Design a post that holds cables above the floor of a robot's turret, where they must not rub on the casting. It stands on a flat boss with an M8 thread 15 mm deep. Its top, 60 to 70 mm above the boss, takes the 3 mm thick foot of a cable clip with an M5 × 12 screw, and some cables are tied straight to its side. The moving harness pulls sideways with up to 50 N at the top. A fitter must be able to tighten the post with an open spanner from above. Each robot has four, so 1,200 are made a year.

At 1,200 a year, a post turned from bright C45 bar in one piece is the simplest answer. It is zinc plated.

The body is Ø14 and 65 mm high, with an M8 stud 12 mm long below. A 2.5 mm relief behind the thread lets the shoulder seat flat. That shoulder carries the side load: 50 N × 65 mm is 3.3 N m, while a clamp force of 5 kN acting 6.5 mm from the edge, inside the 0.5 mm chamfer, resists 32.5 N m.

The top has an M5 thread 12 mm deep, which takes the 9 mm of screw that passes the clip's foot. Two flats, 12 mm across, are milled into the top 8 mm, where a spanner reaches them above the neighbouring cables. The rest stays round, so a tied cable meets no edge.

The part in FreeCAD (millimetres):

```python
"""Tie post."""

import math
import FreeCAD as App
import Part
from FreeCAD import Vector

PITCH = {5: 0.8}
TAP_DRILL = {5: 4.2}


def spun(points):
    """A half section (radius, height), revolved about the Z axis."""
    corners = [Vector(r, 0, z) for r, z in points]
    face = Part.Face(Part.makePolygon(corners + corners[:1]))
    return face.revolve(Vector(0, 0, 0), Vector(0, 0, 1), 360)


DRILL_POINT = math.tan(math.radians(20))  # point of 140 degrees


def tapped(z, d, depth):
    drill = TAP_DRILL[d]
    full = depth + 2 * PITCH[d]
    return spun([
        (0, z), (d / 2, z), (d / 2, z - depth), (drill / 2, z - depth),
        (drill / 2, z - full), (0, z - full - DRILL_POINT * drill / 2),
    ])


POST_D, POST_HEIGHT = 14, 65  # the harness is clamped or tied to these

post = spun([
    (0, -12), (3, -12), (4, -11),
    (4, -2.5), (3, -2.5), (3, 0),
    (POST_D / 2 - 0.5, 0), (POST_D / 2, 0.5),
    (POST_D / 2, POST_HEIGHT - 0.8), (POST_D / 2 - 0.8, POST_HEIGHT),
    (0, POST_HEIGHT),
])

# clamp screw
cuts = [tapped(POST_HEIGHT, 5, 12)]

# spanner flats
for x in (16, -16):
    cuts.append(Part.makeBox(20, 24, 8.5, Vector(x - 10, -12, POST_HEIGHT - 8)))

result = post.cut(cuts)
Part.show(result)
```
